A pair of tapered bearings on a gear shaft needs an adjustable preload. The lower bearing sits in a sliding bush, 48 mm across, inside a steel plate, and this part pushes on the bush's flat floor. Counted from the plate's outer face, an M36 × 1.5 thread runs from 0 to 6 mm and the bush's floor lies at 7 mm. An 8 mm spindle with a flat turns the bush, which is eccentric, to set the play of the gears before the preload. It ends 1 mm inside that face, on the same axis to within 0.25 mm, and a key must reach it while this part is in place. A cover's floor stands only 2 mm outside the plate. The bearings push back with about 6 kN in the hardest stop. It works in oil, is set once at assembly and must then stay put. 1,600 a year.

With 2 mm to the cover there is no room for a head or a lock nut, so this is a plain threaded ring that ends flush with the plate. It is 7 long: 6 in the thread and 1 beyond it, where it meets the bush.

The thread's load is light. 6 kN on about π × 36 × 6 × 0.5 = 340 mm² is 18 MPa, so C45 needs no hardening. The ring is turned and threaded on the bar, parted off and faced.

A 16 bore leaves almost 4 round the spindle for its key. Two 4 mm holes on a 25 circle take a pin spanner, so the nut can be turned from outside. Its face rubs on the bush and can drag it round, and the spindle's setting with it, so a key must hold the spindle meanwhile, through a spanner with an open middle. The holes go right through, which makes them simple to drill. Threadlocker keeps the nut where the preload was found.

The model, in build123d:

```python
"""Preload nut. Turned by a pin spanner once the play is set, it pushes the lower bush up, and threadlocker keeps it.

The plate's outer face lies at z = -210, and z rises into the plate, toward the bush."""

from math import cos, radians, sin
from build123d import *

def ring_of(radius, angles, centre=(0, 0)):
    return [(centre[0] + radius * cos(radians(a)), centre[1] + radius * sin(radians(a))) for a in angles]


LEAD_IN = 0.5
SECOND_TEETH_Z = (-183, -161)
LOWER_JOURNAL_Z = SECOND_TEETH_Z[0] - 1
TAPER_BEARING = (20, 42, 15)
TAPER_CUP_W = 12
BUSH_FLOOR = 4
BUSH_Z = (TAPER_BEARING[2] - TAPER_CUP_W, TAPER_BEARING[2] + BUSH_FLOOR)  # from the back face of the bearing's cone
BRIDGE_Z = (-210, -185)
NUT_THREAD = 36


def figure(points, plane=Plane.XY, radii=None):
    """A polygon on a plane; radii rounds the corners that it names by their index."""
    with BuildSketch(plane) as sketch:
        with BuildLine():
            Polyline(*points, close=True)
        make_face()
        for index, radius in (radii or {}).items():
            fillet(sketch.vertices().sort_by_distance((*points[index], 0))[0], radius)
    return sketch.sketch


def lathe(*points, radii=None, mode=Mode.ADD):
    """Revolves an outline of (radius, z) about z."""
    revolve(figure(points, Plane.XZ, radii), Axis.Z, mode=mode)


def bore(spots, d, start, end, plane=Plane.XY, lead_in=0):
    """Round holes from start to end along the plane's normal, with a chamfer at the mouth."""
    way = 1 if end > start else -1
    mouth = [(d / 2 + lead_in, start), (d / 2, start + way * lead_in)] if lead_in else [(d / 2, start)]
    with BuildPart() as hole:
        lathe((0, start), *mouth, (d / 2, end), (0, end))
    add([plane.location * Pos(*spot) * hole.part for spot in spots], mode=Mode.SUBTRACT)


def stepped(*steps):
    """A shaft's outline from (diameter, from, to) in rising z, with a lead-in at each outer corner."""
    points = [(0, steps[0][1])]
    for k, (d, low, high) in enumerate(steps):
        r = d / 2
        points += [(r - LEAD_IN, low), (r, low + LEAD_IN)] if k == 0 or steps[k - 1][0] < d - 2 * LEAD_IN else [(r, low)]
        points += [(r, high - LEAD_IN), (r - LEAD_IN, high)] if k == len(steps) - 1 or steps[k + 1][0] < d - 2 * LEAD_IN else [(r, high)]
    return [*points, (0, steps[-1][2])]


NUT_TOP, NUT_BORE, NUT_PIN_HOLES = LOWER_JOURNAL_Z - BUSH_Z[1], 16, ring_of(12.5, (0, 180))
NUT_STEPS = [(NUT_THREAD, BRIDGE_Z[0], NUT_TOP)]

with BuildPart() as nut:
    lathe(*stepped(*NUT_STEPS))
    bore([(0, 0)], NUT_BORE, BRIDGE_Z[0], NUT_TOP)
    bore(NUT_PIN_HOLES, 4, BRIDGE_Z[0], NUT_TOP)

result = nut.part
```
